A transporter for building sites runs on two rails of scaffold tube, laid above a deck. This part holds one rail at one place.

- The tube is 48.6 mm in diameter; its axis lies 55 mm above the deck.
- The tube is laid in from above and must stay free to slide lengthwise. Other parts hold it down at its ends.
- Running gear passes on both sides of the tube and reaches down to 69 mm above the deck.
- Worst load: 1.5 kN straight down, from a loaded roller with a drive wheel close by.
- It is fixed to the deck with two M8 bolts, and must not tip along the rail.
- It lies outdoors in rain, and is thrown into a crate after each hire.
- 1000 a year.

The tube only has to lie in place, so an open cradle is enough. I fold a U from 3.04 mm galvanised sheet and cut a half round of 50 mm into the top of each upright, with its centre 55.7 mm above the deck. A tube of exactly 48.6 mm drops in with 1.4 mm of play and rests 30.7 mm above the deck, which puts its axis at 55 mm. But scaffold tube can be up to 0.5 mm oversize, and a half round of 48.8 mm would be too narrow for that: a tube of 49.1 mm would wedge between the rims, 2.7 mm too high, and could not slide. In the half round of 50 mm it keeps 0.9 mm of play, and its axis lies only 0.25 mm high.

The uprights stand 87 mm apart, centre to centre, so the stand cannot rock along the rail. They end at 55 mm, 14 mm below the running gear. At 66 mm wide, 8 mm of steel is left on each side of the half round.

Two 9 mm holes lie under the tube, where almost 28 mm of height takes the bolt heads; the stand is bolted down before the rail is laid. Laser cutting and two folds need no tool of their own at 1000 a year. The sheet comes with its zinc, and only the cut edges are bare.

The part in build123d (millimetres):

```python
"""Rail stand."""

import math
from build123d import *

TUBE_D = 48.6
RAIL_HEIGHT = 55  # tube's axis above the deck
PLATE = 3.04
STAND_W = 66
STAND_L = 90


def bent(t, *points):
    """Section of a bent sheet, t thick, whose middle runs through the points; inside radius t."""
    points = [Vector(p) for p in points]
    ways = [(b - a).normalized() for a, b in zip(points, points[1:])]
    lefts = [Vector(-w.Y, w.X) for w in ways]
    mitres = [lefts[0], *((m + n) / (1 + m.dot(n)) for m, n in zip(lefts, lefts[1:])), lefts[-1]]
    with BuildSketch(mode=Mode.PRIVATE) as section:
        with BuildLine():
            Polyline(*[p + m * t / 2 for p, m in zip(points, mitres)], *[p - m * t / 2 for p, m in zip(points, mitres)][::-1], close=True)
        make_face()
        for p, m, before, after in zip(points[1:], mitres[1:], ways, ways[1:]):
            inward = math.copysign(t / 2, before.cross(after).Z)
            fillet(section.vertices().sort_by_distance(p - m * inward)[0], 2 * t)
            fillet(section.vertices().sort_by_distance(p + m * inward)[0], t)
    return section.sketch


def bores(plane, d, spots, reach=1000):
    """Round holes square to a plane, to be subtracted."""
    with BuildPart(mode=Mode.PRIVATE) as holes:
        with Locations(*[plane.location * Pos(*spot) for spot in spots]):
            Cylinder(d / 2, 2 * reach)
    return holes.part


y, z = STAND_L / 2 - PLATE / 2, PLATE / 2
with BuildPart() as stand:
    with BuildSketch(Plane.YZ):
        add(bent(PLATE, (-y, RAIL_HEIGHT), (-y, z), (y, z), (y, RAIL_HEIGHT)))
    extrude(amount=STAND_W / 2, both=True)
    add(bores(Plane.XZ, TUBE_D + 1.4, [(0, RAIL_HEIGHT + 0.7)]), mode=Mode.SUBTRACT)  # a tube 0.5 oversize still slides
    add(bores(Plane.XY, 9, [(0, -STAND_L / 4), (0, STAND_L / 4)]), mode=Mode.SUBTRACT)  # for bolts through the deck

result = stand.part
```
